We need the fixed guard that leads the cables up through the robot's turning base joint and keeps the joint's grease out; 400 a year. Heights are from the base's top face.

- Base: a recess of 98 mm, 9.5 deep, with four M5 threads in its floor on an 84 mm circle.
- The reducer stands on the top face over the recess, so nothing may stick up there. A pilot in the base centres it, with 0.015 mm of play a side. Its bore is 71 mm and 66 high, and must be sealed against grease.
- From 66 to 134 a gear with a 66 mm bore spins round you at up to 1,043 rpm.
- A 62 × 85 × 8 lip seal sits in the turret from 135.5 to 143.5 and turns ±155°. The turret is lowered over your part with the seal already in.
- Inside, a loose cable liner of 53.6 mm turns. Its 63 mm collar lies under your part, which must keep it down.
- Top limit: 158.

The part is a long sleeve with a foot flange, so it is turned from hollow C45 bar.

- The 97.8 mm flange is 3.8 thick and sits on the recess floor. M5 cap heads on it end 0.7 mm below the base's face, clear of the reducer.
- Above it a 70.6 mm collar fills the reducer's bore. A groove of 67.8 mm, 3 wide, takes an O-ring of 2 mm cord.
- The collar has 0.2 mm a side, so that the reducer can't jam on it. The flange is screwed down first and may sit 0.1 mm off centre, the reducer another 0.015 mm: 0.115 mm in all. A 70.9 mm collar would have only 0.05 mm a side, 0.065 mm too little.
- The long part is 62 mm, as the lip seal asks, and leaves 2 mm all round to the spinning gear.
- The 54 mm bore gives the liner 0.2 mm a side and holds its 63 mm collar down. The wall is 4 mm.
- The last 8 mm taper to 57.5 mm, so that the seal's lip opens as the turret comes down.

The seal land is induction hardened and ground, because the lip rubs on the same band for life. The rest is blackened.

The part in build123d (millimetres):

```python
"""Cable tube. z = 0 lies 0.5 below the base's top face."""

import math
from functools import cache
from typing import NamedTuple
from build123d import *

PIPE = 9.73  # ISO 7-1 pipe thread 1/8
PITCH = {3: 0.5, 4: 0.7, 5: 0.8, 6: 1, 8: 1.25, PIPE: 0.907, 10: 1.5, 12: 1.75}
CLEARANCE = {3: 3.4, 4: 4.5, 5: 5.5, 6: 6.6, 8: 9, 10: 11, 12: 13.5}
CAP_HEAD = {3: (5.5, 2.5), 4: (7, 3), 5: (8.5, 4), 6: (10, 5), 8: (13, 6), 10: (16, 8), 12: (18, 10)}  # ISO 4762: head, key
LEAD_IN = 0.5


class Holes(NamedTuple):
    """Like holes in one face, whose normal points out of the metal."""
    face: Plane
    points: list
    d: float
    depth: float
    kind: str = "drill"
    through: bool = False
    sunk: tuple = (0, 0)  # counterbore: diameter, depth
    way: float = 0  # the tap drill runs on to this depth


def passing(face, points, size, depth, sunk=0):
    return Holes(face, points, CLEARANCE[size], depth, "drill", True, (math.ceil(CAP_HEAD[size][0] * 1.1), sunk))


def above(z, x=0, y=0):
    return Plane((x, y, z), x_dir=(1, 0, 0), z_dir=(0, 0, 1))


def polar(r, angle):
    return r * math.cos(math.radians(angle)), r * math.sin(math.radians(angle))


def circle_of(count, d, start=0):
    return [polar(d / 2, start + 360 * k / count) for k in range(count)]


def clusters(*spots):
    return [polar(r, post + angle) for post in (0, 120, 240) for r, angle in spots]


class Reducer(NamedTuple):
    flange_d: float
    flange_front: float
    spigot_d: float
    carrier_d: float
    nose: float
    race: float  # width of a main bearing
    discs: float  # room for the two discs
    pins: int
    pin_circle: float
    pin_d: float
    throw: float
    cam_d: float
    posts: tuple  # inner and outer radius
    bore: float
    module: float
    sun: int
    planet: int
    case_screws: tuple  # count, circle, size
    output: list

    @property
    def length(self):
        return self.nose + 2 * self.race + self.discs

    @property
    def seat(self):
        return self.length - SPIGOT

    @property
    def crank_circle(self):
        return self.module * (self.sun + self.planet)

    @property
    def ratio(self):
        return 1 + self.pins * self.planet / self.sun

    @property
    def ring(self):
        return circle_of(*self.case_screws[:2], 180 / self.case_screws[0])


SPIGOT = 6
RV1 = Reducer(250, 10, 212, 184, 20, 15, 26, 52, 200, 5, 1.3, 32, (50, 86), 71, 1.75, 48, 33, (14, 233, 10), clusters((71, -17), (71, 0), (71, 17)))
J1_FACE = 190
TUBE_D, TUBE_BORE, TUBE_TOP = 62, 54, 346
TUBE_NOSE = (57.5, 8)  # DIN 3760 lead-in for the lip seal: diameter at the tip, length
TUBE_FLANGE = (98, 9, 5.2)  # diameter, and depth of its two faces
TUBE_HOLES = passing(above(-TUBE_FLANGE[2]), circle_of(4, 84, 45), 5, TUBE_FLANGE[1] - TUBE_FLANGE[2])


class Turned(NamedTuple):
    outside: list
    inside: list = []
    groove: tuple = ()  # diameter, from, to
    thread: tuple = ()  # diameter, pitch, from, to


def stepped(start, *steps, bore=False):
    """A flank through (diameter, up to z) steps, with a lead-in on every edge that stands out."""
    way, flank = 2 * LEAD_IN * (1 if bore else -1), []
    for k, (d, end) in enumerate(steps):
        opens, closes = (d > 0 and (not 0 <= n < len(steps) or (steps[n][0] - d) * way > 1.5) for n in (k - 1, k + 1))
        flank += [(d + way, start), (d, start + LEAD_IN)] if opens else [(d, start)]
        flank += [(d, end - LEAD_IN), (d + way, end)] if closes else [(d, end)]
        start = end
    return flank


# The collar has 0.2 a side in the reducer's bore: the flange may sit 0.1 off centre, and the reducer 0.015
CABLE_TUBE = Turned(stepped(-TUBE_FLANGE[1], (TUBE_FLANGE[0] - 0.2, -TUBE_FLANGE[2]), (RV1.bore - 0.4, 12), (TUBE_D, TUBE_TOP - J1_FACE))[:-2] + [(TUBE_D, TUBE_TOP - J1_FACE - TUBE_NOSE[1]), (TUBE_NOSE[0], TUBE_TOP - J1_FACE)],
                    stepped(-TUBE_FLANGE[1], (TUBE_BORE, TUBE_TOP - J1_FACE), bore=True), (RV1.bore - 3.2, 5, 8))


def outline(points):
    """A polygon through (x, y), or (x, y, r) where the corner is rounded."""
    with BuildSketch(mode=Mode.PRIVATE) as sketch:
        with BuildLine():
            Polyline(*[p[:2] for p in points], close=True)
        make_face()
        for x, y, r in (p for p in points if len(p) == 3):
            fillet(sketch.vertices().sort_by_distance((x, y, 0))[0], r)
    return sketch.face()


def turned(profile, on=Plane.XY, mode=Mode.ADD):
    """Revolves a closed profile of (r, z) about the normal of a plane."""
    return revolve(on.location * Plane.XZ.location * outline(profile), Axis(on.origin, on.z_dir), mode=mode)


def solid_of(flank, on=Plane.XY, mode=Mode.ADD):
    """Revolves a flank of (r, z), closed to the axis at both ends."""
    return turned([(0, flank[0][1]), *flank, (0, flank[-1][1])], on, mode)


def ring(bore, d, z0, z1, on=Plane.XY, mode=Mode.ADD):
    return turned([(bore / 2, z0), (d / 2, z0), (d / 2, z1), (bore / 2, z1)], on, mode)


def hole_flank(h):
    r, beyond = h.d / 2, 0.6 * h.through
    if h.kind == "tap" and not h.through:
        core = r - PITCH[h.d] / 2
        bottom = [(core, -h.way), (0.4, -h.way - 0.6 * (core - 0.4))] if h.way else [(core, -h.depth - 2 * PITCH[h.d])]
        return [(r, 0), (r, -h.depth), (core, -h.depth), *bottom]
    if h.kind == "bore":
        return [(r + LEAD_IN, 0), (r, -LEAD_IN), (r, -h.depth - beyond)]
    if h.kind == "countersink":
        return [(h.sunk[0] / 2, 0), (r, r - h.sunk[0] / 2), (r, -h.depth - beyond)]
    if h.sunk[1]:
        return [(h.sunk[0] / 2, 0), (h.sunk[0] / 2, -h.sunk[1]), (r, -h.sunk[1]), (r, -h.depth - beyond)]
    return [(r, 0), (r, -h.depth - beyond)]


def drill(*groups):
    cutters = []
    for h in groups:
        cutter = solid_of(hole_flank(h), mode=Mode.PRIVATE)
        cutters += [h.face.location * Pos(*p) * cutter for p in h.points]
    add(cutters, mode=Mode.SUBTRACT)


def turn(shape, *holes):
    """Adds a turned body with its groove and holes."""
    inside = shape.inside or [(0, shape.outside[0][1]), (0, shape.outside[-1][1])]
    turned([(d / 2, z) for d, z in shape.outside + inside[::-1]])
    if shape.groove:
        ring(shape.groove[0], shape.groove[0] + 5, *shape.groove[1:], mode=Mode.SUBTRACT)
    if holes:
        drill(*holes)


@cache
def make_cable_tube():
    with BuildPart() as tube:
        turn(CABLE_TUBE, TUBE_HOLES)
    return tube.part


result = make_cable_tube()
```
